Please design the pad that fastens a small solar panel into its plastic tray; each toy uses two, side by side. The panel is flat-backed, 40 x 53 mm, and weighs 7 g. It lies 1.0 mm above a flat tray floor with no holes. A frame fitted later covers the panel's edges with only 0.05 mm to spare, so the pad must not push the panel up.

A dropped parcel may load the panel with 100 times its weight, about 7 N. The tray warms up in the sun, to perhaps 60 °C. A ten-year-old places the pads by hand, with no glue bottle. 200,000 pads a year.

Adhesive foam holds and cushions in one step, and needs no glue bottle. The thickness is set by the gap, but 1 mm tape would fill it only at its nominal size. Foam tape of 1 mm commonly varies by 0.1 mm, and a pad of 1.1 mm would push the panel 0.05 mm into the frame. So the pad is cut from 0.8 mm tape: even at 0.9 mm that leaves 0.15 mm under the frame, and the panel, which rests on the pads alone, only sits a little lower.

Each pad is a plain rectangle, 10 x 30 mm. Two of them hold 600 mm² of the panel's back, so the 7 N of a drop is only 0.012 MPa. The size is also easy for a child to peel and place, with room to be a few millimetres out.

The pads are cut from strip on a steel-rule die, with corners rounded to 0.8 mm. The adhesive's hold at 60 °C is still to be tested.

The model, in CadQuery:

```python
"""Pad."""

import cadquery as cq

CORNER = 0.8
PAD = (10, 30, 0.8)  # thinner than the 1 mm gap, since foam tape varies by 0.1

result = (
    cq.Workplane("XY")
    .rect(PAD[0], PAD[1])
    .extrude(PAD[2])
    .edges("|Z")
    .fillet(CORNER)
)
```
